- This plate carries four corner locators, on which an engine head of up to 25 kg is set down by hand.
- Datum: the middle of the head; x to the right, y away from the operator, in mm.
- Locators: 50 mm square, centred at (±213, ±73). Each is held by two M6 screws from above, at (±226, ±61) and (±201, ±86).
- Underneath: two 40 mm square steel arms at x = ±150, from y = -21 back to 114. Each has vertical 13 mm holes at y = -1 and 79. A 60 mm square post props the plate at (-5, -41).
- The plate must be adjustable 2.5 mm each way on the arms.
- An M12 x 1 proximity switch stands upright at (70, 0).
- Behind, a frame member starts at y = 114. The frame's left leg, from x = -365 to -285, already starts at y = 109.
- Oily workshop; the operator stands at the front edge. Five a year.

A flat plate with threads does the whole job. I laser-cut it from 12 mm S235 and tap it, with no machining of the faces.

The thickness serves the threads: 12 mm gives M6 two diameters and M8 one and a half, without nuts underneath. Strength is no issue. If the head lands on one front corner, 250 N acts about 67 mm from the end of an arm; that is 17 N m, or 7 MPa over 100 mm of plate width.

The four M8 threads sit over the arms' 13 mm holes. Screws from below therefore have 2.5 mm of room each way, which is the adjustment asked for. Their heads are 13 mm across too, so each needs a thick 23 mm washer. The switch screws into its own M12 x 1 thread.

At 620 x 235 mm the plate reaches 72 mm past the locators at each end. The left leg sets its rear edge: at y = 107 the plate would stop only 2 mm short of the leg and miss the last 0.5 mm of its adjustment to the rear. The edge is therefore at y = 102, 4 mm behind the locators. That is 12 mm short of the frame member behind and 7 mm short of the leg, which leaves 4.5 mm at full adjustment. The front corners have an 18 mm radius, as the operator leans there.

The model, in CadQuery:

```python
"""Fixture plate. Here the middle of the head is at x = -60, y = -99, and the plate's top at z = 800."""

import cadquery as cq

FIXTURE_X, FIXTURE_Y, FIXTURE_Z, FIXTURE_T = (-370, 250), (-232, 3), 800, 12  # the rear edge stays 7 short of the frame's left leg
ARM_X = (-210, 90)
ARM_SCREW_Y = (-100, -20)
WORK_X, WORK_Y = -60, -99
BLOCK_DX = 213
BLOCK_DY = 73
BLOCK_SCREWS = ((13, -12), (-12, 13))
BLOCKS = [
    cq.Location((WORK_X + sx * BLOCK_DX, WORK_Y + sy * BLOCK_DY, 0), (0, 0, 1), 90 * k)
    for k, (sx, sy) in enumerate(((1, 1), (-1, 1), (-1, -1), (1, -1)))
]
PART_SWITCH = (WORK_X + 70, WORK_Y)


def spot(frame, x, y):
    return (frame * cq.Location((x, y, 0))).toTuple()[0][:2]


(x0, x1), (y0, y1) = FIXTURE_X, FIXTURE_Y
plate = (
    cq.Workplane("XY", origin=(x0, y0, FIXTURE_Z - FIXTURE_T))
    .box(x1 - x0, y1 - y0, FIXTURE_T, centered=False)
    .edges("|Z and <Y").fillet(18)
    .edges("|Z and >Y").fillet(3)
    .faces(">Z").workplane(origin=(0, 0, FIXTURE_Z))
    .pushPoints([(x, y) for x in ARM_X for y in ARM_SCREW_Y]).hole(8)
    .pushPoints([spot(place, x, y) for place in BLOCKS for x, y in BLOCK_SCREWS]).hole(6)
    .pushPoints([PART_SWITCH]).hole(12)  # M12 x 1
)

result = plate
```
